The cup lift in a vending kiosk travels in full view and should look like a little white figure. Design the body that hides it. Datum: the middle of the carriage plate's top front edge.
- M4 threads face forward at 26 mm either side, 4 mm below and 292 mm above the datum.
- The mechanism's column ends 73 mm back; nobody sees it from behind. Its motor, 42 mm square, is centred 31 mm back and ends 344 mm up.
- A 12 mm wide arm passes through the front. Its foot spans 29 to 71 mm up at the lowest stop; its top reaches 231 mm up at the highest. It is fitted from the front, last.
- End buffers beside the 90 mm wide carriage reach 1 mm up.
- On the right, 70 mm out, the body carries a chain bracket on two M4 screws 44 mm back, 287 and 305 mm up.
- Splashes; weight counts, as it travels. 300 a year.

This body moves with every serving, so it should weigh little: 1 mm aluminium 5052, which folds tightly without cracking. It is laser-cut, bent twice into a U and powder-coated white.

The U is 140 mm wide, 74 mm deep and open at the back. It ends 346 mm up, just over the motor. The 140 mm width brings the right side to the chain bracket, with two 4.5 mm holes for it. At that width the sides also pass over the end buffers, so they start 4 mm up and clear them by 3 mm. The lower screws sit below that line; only a tab 80 mm wide reaches down to them.

The slot in front is 16 mm wide, 2 mm more than the arm on each side. It runs from 25 to 241 mm up. Its lower end lets the arm's whole foot in from the front at the lowest stop, and leaves its screws in reach of a key.

CAD program (CadQuery, mm):

```python
"""Figure cover. y points back and z up; the brief's datum lies at x = 0, y = 287, z = 724."""

import cadquery as cq

CLEAR = {3: 3.4, 4: 4.5, 5: 5.5, 6: 6.6, 8: 9}  # clearance holes by thread
TUBE = 40
RAIL_Z = (123, 670, 1299, 1928)
FLOOR_Z = RAIL_Z[1] + TUBE / 2 + 2
BED_T = 8
BED_Z = FLOOR_Z + BED_T
BELT_Y = 385
BELT_R = 11.1
BLOCK_H = 16
CARRIAGE_Z = BED_Z + BLOCK_H
CARRIAGE_Y = (287, BELT_Y - BELT_R)
PLATE_T = 8
COLUMN_Y = 352
COLUMN_Z = (CARRIAGE_Z + PLATE_T, 1012)
Z_RANGE = (-30, 130)
SLIDER_Z = 803
ARM_W = 12
ARM_T = 8
RISER_Y = 263
FIGURE_W = 140
COVER_SCREWS = (-26, 26)
CHAIN_H = 15
CHAIN_R = 28
ANGLE_SCREWS = [(-9, 21), (9, 21)]
Z_CHAIN_TOP = 1020

ANGLE_Y = RISER_Y + ARM_T - CHAIN_H + 2 * CHAIN_R - 2
ANGLE_HOLES = [(ANGLE_Y + z, Z_CHAIN_TOP + x) for x, z in ANGLE_SCREWS]
FIGURE_SCREWS = [(x, z + PLATE_T / 2) for x in COVER_SCREWS for z in (CARRIAGE_Z, COLUMN_Z[1])]

side, front, back = FIGURE_W / 2, CARRIAGE_Y[0] - 1, COLUMN_Y + PLATE_T

# bent sheet, open at the back, top and bottom
cover = (
    cq.Workplane("XY", origin=(0, front, COLUMN_Z[0] + 4))
    .box(2 * side, back - front, 342, centered=(True, False, False))
    .edges("|Z and <Y")
    .fillet(2)
    .faces("<Z or >Z or >Y")
    .shell(-1)
)

# tongue below the front
tongue = cq.Workplane("XY", origin=(0, front, CARRIAGE_Z - 2)).box(
    80, 1, COLUMN_Z[0] + 4 - (CARRIAGE_Z - 2), centered=(True, False, False)
)
cover = cover.union(tongue)

# slot for the arm
slot_z = (SLIDER_Z + Z_RANGE[0] - 24, SLIDER_Z + Z_RANGE[1] + 32)
slot = (
    cq.Workplane("XZ", origin=(0, front, sum(slot_z) / 2))
    .rect(ARM_W + 4, slot_z[1] - slot_z[0])
    .extrude(-1)
    .edges("|Y")
    .fillet(4)
)

# screw holes in the front and in the right side
figure_holes = (
    cq.Workplane("XZ", origin=(0, front, 0))
    .pushPoints(FIGURE_SCREWS)
    .circle(CLEAR[4] / 2)
    .extrude(-1)
)
angle_holes = (
    cq.Workplane("YZ", origin=(side, 0, 0))
    .pushPoints(ANGLE_HOLES)
    .circle(CLEAR[4] / 2)
    .extrude(-1)
)

result = cover.cut(slot).cut(figure_holes).cut(angle_holes)
```
